A flashlight's side button needs a part that keeps it in, guides it and clamps the rubber seal beneath. Heights are from a shoulder in the aluminium housing, at the bottom of a 10.6 mm bore that opens onto a flat face at 1.3 mm. Inside the shoulder a 10.0 mm pocket holds the seal, whose rim is 9.8 mm outside and 8.6 mm inside and stands 0.2 mm above the shoulder. It must be pressed level with it, and then pushes back with up to about 50 N. The button is 7.2 mm across, with a flange 8.4 mm wide and 0.3 mm thick whose top rests at 1.0 mm; the button's own top is at 1.8 mm. It travels downwards. This part is seen and touched, must not work loose in water or after a 1 m drop, and can't be screwed in. 30,000 a year.

With no room for screws, a press fit has to hold 50 N from the seal. The ring is 10.65 mm in the 10.6 mm bore and goes in wet with retaining compound, which also seals the joint. Its first 0.2 mm tapers in from 10.5 mm as a lead.

It bottoms on the shoulder, so the seal's rim is squeezed by exactly what stood proud, whatever force the press uses. The inside there is 8.6 mm, which covers the whole rim yet lets the 8.4 mm flange move.

At 1.0 mm the bore steps in to 7.4 mm. That step stops the flange, and leaves the button 0.1 mm a side. Above it the mouth opens in a cone to 8.6 mm, which leads the thumb in. The ring ends at 1.6 mm, so the button stands 0.2 mm above it.

It is turned from 6061 aluminium bar and anodised copper, as a visible trim.

CAD program (CadQuery, mm):

```python
"""Switch ring."""

import cadquery as cq

EDGE = 0.2
RING_PRESS = 0.05
SLIP = 0.1
PAD_Y = 10.1
SWITCH_RING_D, SWITCH_RING_BORE, SWITCH_RING_LAND, SWITCH_RING_TOP_Y, SWITCH_RING_CONE = 10.6, 7.4, (8.6, 9.8), 10.4, 0.4
RING_SEAT_Y = 8.8
FLANGE_T = 0.3
FLANGE_GAP = 1
SEAL_WEB = 0.5
SEAL_RIM_BORE = 8.6
SEAL_Y = 8
BUTTON_Y = SEAL_Y + SEAL_WEB + FLANGE_GAP
RING_H, LIP = SWITCH_RING_TOP_Y - RING_SEAT_Y, BUTTON_Y + FLANGE_T - RING_SEAT_Y
SWITCH_RING_OUTSIDE = [(SWITCH_RING_D - SLIP, 0), (SWITCH_RING_D + RING_PRESS, EDGE), (SWITCH_RING_D + RING_PRESS, PAD_Y - RING_SEAT_Y), (SWITCH_RING_LAND[1], RING_H)]
SWITCH_RING_MOUTH = [(SWITCH_RING_LAND[0], RING_H), (SWITCH_RING_BORE, RING_H - SWITCH_RING_CONE)]
SWITCH_RING_SOCKET = [(SEAL_RIM_BORE, 0), (SEAL_RIM_BORE, LIP), (SWITCH_RING_BORE, LIP)]


def half_section(outline):
    """The closed profile that revolves about Z into a turned outline."""
    return cq.Workplane("XZ").polyline([(d / 2, z) for d, z in outline]).close()


ring = half_section(SWITCH_RING_OUTSIDE + SWITCH_RING_MOUTH + SWITCH_RING_SOCKET[::-1]).revolve(360, (0, 0, 0), (0, 1, 0))

result = ring
```
